- Side of a clear box; visitors look through it at a mechanism, and volunteers must be able to replace it with a screwdriver.
- Datum: middle of its lower edge, on the floor's top face; x along, z up.
- Floor, 3 thick: notches 10.4 wide and 3 deep at x ±10. An M2.5 x 10 screw comes up through it at x 0; its nut, 5 across flats and 2 high, has to be held here.
- End walls, 3 thick, outer faces at x ±67.5: each pushes two tabs, 10 high and 3 long, through this wall's ends at z 9 and 29. An M2.5 screw passes through from outside at z 19, 1.5 from the end.
- Two lid halves rest on the top edge at z 38.
- Load: a hand's 25 N on the lid.
- 2,000 a year.

A flat, clear wall that is swapped with a screwdriver should need no glue and no tool of its own. I laser-cut it from 3 mm acrylic, 135 x 38, with a plain top edge as the lid's seat.

Two tabs, 10 wide with 0.5 chamfers on their corners, slide into the floor's notches from outside. Between them a T-slot holds the nut: a stem 2.7 wide and 8.5 deep, with a pocket 5.2 x 2.2 starting 3.5 from the edge. The screw reaches 7 mm into the wall, so it passes the nut and stops 1.5 short of the slot's end.

Each end has two notches 10.4 high for the end wall's tabs, and an open notch for the corner screw, whose axis is too near the edge for a closed hole. All joints open outward, so three screws free the wall.

It is symmetrical, so one shape serves both sides.

CAD program (build123d, mm):

```python
"""Long wall, lying flat on z = 0: x along, y up. The datum, the middle of its lower edge, is at y = -19."""

from build123d import *

T = 3  # acrylic sheet
LENGTH = 135
TUB = 41  # from the floor's underside to the seam between tub and lid halves
WALL = TUB - T
NUT = {2.5: (5, 2)}  # across flats, height
SCREW = 2.5
SCREW_HOLE = 2.7
PLAY = 0.2  # on each side of a tab, and in all for a nut in its pocket
TAB, TAB_PITCH = 10, 20
LEAD_IN = 0.5  # chamfer on the corners of every tab
SLOT_L = TAB + 2 * PLAY
SLOT_DEPTH, NUT_DEPTH = 8.5, 3.5  # from the mating edge to the slot's end, and to the nut


def edge(side, across, up):
    """The middle of one side of a rectangle that is centred on the origin."""
    x, y, turn = {"top": (0, up / 2, 0), "left": (-across / 2, 0, 90), "bottom": (0, -up / 2, 180), "right": (across / 2, 0, -90)}[side]
    return Location((x, y, 0), (0, 0, turn))


def tab(width=TAB):
    with BuildSketch() as feature:
        Rectangle(width, T, align=(Align.CENTER, Align.MIN))
        chamfer(feature.vertices().group_by(Axis.Y)[-1], LEAD_IN)
    return feature.sketch


def tabs(width=TAB, pitch=TAB_PITCH):
    with BuildSketch() as feature:
        with GridLocations(pitch, 0, 2, 1):
            add(tab(width))
    return feature.sketch


def t_slot():
    flats, height = NUT[SCREW]
    with BuildSketch() as feature:
        Rectangle(SCREW_HOLE, SLOT_DEPTH, align=(Align.CENTER, Align.MAX))
        with Locations((0, -NUT_DEPTH)):
            Rectangle(flats + PLAY, height + PLAY, align=(Align.CENTER, Align.MAX))
    return feature.sketch


def notches(width=SLOT_L, pitch=TAB_PITCH):
    """Room for two tabs, and between them an open notch for the screw."""
    with BuildSketch() as feature:
        with Locations((-pitch / 2, -T / 2), (pitch / 2, -T / 2)):
            Rectangle(width, T)
        SlotCenterToCenter(T, SCREW_HOLE, rotation=90)
    return feature.sketch


with BuildPart() as wall:
    with BuildSketch():
        Rectangle(LENGTH, WALL)
        with Locations(edge("bottom", LENGTH, WALL)):
            add(tabs())
            add(t_slot(), mode=Mode.SUBTRACT)
        with Locations(edge("left", LENGTH, WALL), edge("right", LENGTH, WALL)):
            add(notches(), mode=Mode.SUBTRACT)
    extrude(amount=T)

result = wall.part
```
